A welding robot stands on a low welded frame. This part is one of the frame's two long sides, and 800 are needed a year.

Datum: the middle of the part's length, x along it.

- The robot's feet rest on top at x = ±150 mm. An M16 bolt in each reaches 27 mm below the foot.
- Each bolt screws into a bar 40 × 80 × 20 mm, welded inside under the top face.
- M12 floor anchors stand at x = ±185 mm. Their nuts bear on plates 79 mm wide and 12 mm thick, lying inside on the bottom from x = 157 to 201 mm. The nuts are tightened from the ends.
- Two cross members, 90 mm wide and 50 high, are welded to the inner side at x = ±150 mm.
- The tipping moment to design for is 1.5 kN m, up to 3.5 kN of pull at one bolt.

The bars and anchor plates have to slide in from the ends, and a fitter needs a spanner in there, so I want an open box section. Standard 90 × 50 × 4 mm tube in S235 is 82 mm wide inside, which takes the 80 mm bar, and 42 mm high. Where the bar and the anchor plate overlap, 42 − 20 − 12 leaves 10 mm between them. The corners are drawn as stock tube has them, about 8 mm outside and 4 mm inside, which would hold a square-edged bar 1.4 mm off the top wall and the anchor plate 0.9 mm off the bottom. I therefore ask the designer of the bars and plates for 5 mm bevels on the bar's two upper edges along the tube and on the plate's two lower ones, so that both lie flat. The tube also matches the cross members' height, so the frame lies flush.

I saw it to 410 mm, which puts each anchor 20 mm inside the end, close enough to reach. The top wall has 18 mm holes for the M16 bolts and the bottom wall 14 mm holes for the anchors. Each hole goes through one wall only. Bolt and anchor are just 35 mm apart, so 3.5 kN bends the tube by only about 120 N m.

The part in CadQuery (millimetres):

```python
"""Side tube."""

import cadquery as cq

FRAME_H = 50
CLEAR = {3: 3.4, 4: 4.5, 5: 5.5, 6: 6.6, 8: 9, 10: 11, 16: 18}
TUBE_W, TUBE_WALL, TUBE_R, FRAME_L = 90, 4, 8, 410  # stock tube's corners: 8 outside, 4 inside
BOLT_SQUARE = 300
ANCHOR_X = 185  # floor anchors M12, whose nuts are reached through the ends of the tubes


def frame_tube(length):
    bore = (
        cq.Workplane("XY")
        .box(length, TUBE_W - 2 * TUBE_WALL, FRAME_H - 2 * TUBE_WALL)
        .edges("|X")
        .fillet(TUBE_R - TUBE_WALL)
    )
    return cq.Workplane("XY").box(length, TUBE_W, FRAME_H).edges("|X").fillet(TUBE_R).cut(bore)


result = (
    frame_tube(FRAME_L)
    .copyWorkplane(cq.Workplane("XY", origin=(0, 0, FRAME_H / 2)))
    .pushPoints([(x, 0) for x in (-BOLT_SQUARE / 2, BOLT_SQUARE / 2)])
    .circle(CLEAR[16] / 2)
    .cutBlind(-(TUBE_WALL + 1))
    .copyWorkplane(cq.Workplane("XY", origin=(0, 0, -FRAME_H / 2)))
    .pushPoints([(x, 0) for x in (-ANCHOR_X, ANCHOR_X)])
    .circle(14 / 2)
    .cutBlind(TUBE_WALL + 1)
)
```
